At the rear end of a motor's hollow shaft, one part must clamp the bearings and carry the magnet that an angle sensor reads. Distances count from the rear face of the rear inner ring, in mm.
- Inner ring: bore 15, outside 17.9; clamping force about 750 N
- Shaft: ends 0.4 in front of that face, with a 12.5 H7 bore 2 deep and then M10 x 1 for 8.6
- Magnet: disc 10 x 2, magnetised across, its outer face 1.5 behind the ring's face and centred on the axis
- Sensor chip: 1.0 beyond the magnet
- The shaft turns both ways, up to 1,280 rpm
- Tightened by a hand key from the rear, before the magnet is fitted

Steel round the rim of a magnet magnetised across would short its poles, so this is 6061-T6, turned from bar.

Its 17.5 head bears on the inner ring and clears the shaft by 0.4, so all the clamping force reaches the bearings. A thread alone centres poorly, so a 12.47 pilot runs in the shaft's H7 bore. The M10 x 1 thread is 5 long, with a relief behind it. Thread locker on thread and pilot keeps the holder from unscrewing, since the shaft turns both ways.

There is only 1.0 to the chip, too little for an outside hexagon behind the magnet. The key's 5 mm socket is broached through the middle instead and opens into the magnet's pocket, so the magnet later covers it. The weakest section is the 8.6 relief round that socket: 750 N / 36 mm² = 21 MPa.

The pocket is 10.1 across and 2 deep, which sets the magnet flush with the head and leaves 0.05 all round for glue.

The model, in build123d:

```python
"""Magnet holder. Screwed into the shaft, it clamps both inner rings and the spacer against the shaft's shoulder.

z counts rearward from the motor's output face; the rear face of the rear inner ring is at z = 21 (CLAMP_Z).
"""

from build123d import *

FLANGE_REAR = 21
EDGE = 0.5  # chamfer at the tip of the thread
SEAM = 0.1  # edge break of the head's rear rim
LEAD_IN = 0.3
BEARING_W = 5
SHAFT_SHOULDER_D = 17.5
REAR_BEARING = FLANGE_REAR - BEARING_W
CLAMP_Z = REAR_BEARING + BEARING_W
SHAFT_THREAD, PILOT_BORE, PILOT_L = 10, 12.5, 2  # M10 x 1, behind an H7 bore that centres the holder
SENSOR_MAGNET_D, SENSOR_MAGNET_T = 10, 2  # about 85 mT at the chip, 1 away
HOLDER_END, HOLDER_KEY = 22.5, 5  # tightened to 1.5 N m with a hex key, before the magnet goes in
HOLDER_PILOT_D, HOLDER_PILOT_Z = PILOT_BORE - 0.03, CLAMP_Z - PILOT_L
RELIEF_D, RELIEF_W, HOLDER_THREAD_L = 8.6, 1.5, 5
HOLDER_THREAD_END = HOLDER_PILOT_Z - RELIEF_W
HOLDER_TIP = HOLDER_THREAD_END - HOLDER_THREAD_L
HOLDER_POCKET_D = SENSOR_MAGNET_D + 0.1
SENSOR_MAGNET_Z = HOLDER_END - SENSOR_MAGNET_T


def half_section(corners):
    """The section of a turned piece, from corners (diameter, z) or (diameter, z, chamfer)."""
    with BuildSketch(Plane.XZ) as section:
        Polygon(*[(c[0] / 2, c[1]) for c in corners], align=None)
        for d, z, size in (c for c in corners if len(c) == 3):
            chamfer(section.vertices().sort_by_distance((d / 2, z, 0))[0], size)
    return section.sketch


with BuildPart() as holder:
    revolve(half_section([
        (0, HOLDER_TIP), (SHAFT_THREAD, HOLDER_TIP, EDGE), (SHAFT_THREAD, HOLDER_THREAD_END), (RELIEF_D, HOLDER_THREAD_END), (RELIEF_D, HOLDER_PILOT_Z),
        (HOLDER_PILOT_D, HOLDER_PILOT_Z, LEAD_IN), (HOLDER_PILOT_D, CLAMP_Z), (SHAFT_SHOULDER_D, CLAMP_Z), (SHAFT_SHOULDER_D, HOLDER_END, SEAM),
        (HOLDER_POCKET_D, HOLDER_END, LEAD_IN), (HOLDER_POCKET_D, SENSOR_MAGNET_Z), (0, SENSOR_MAGNET_Z),
    ]), Axis.Z)
    with BuildSketch(Plane.XY.offset(HOLDER_TIP)):
        RegularPolygon(HOLDER_KEY / 2, 6, major_radius=False)
    extrude(amount=SENSOR_MAGNET_Z - HOLDER_TIP, mode=Mode.SUBTRACT)

result = holder.part
```
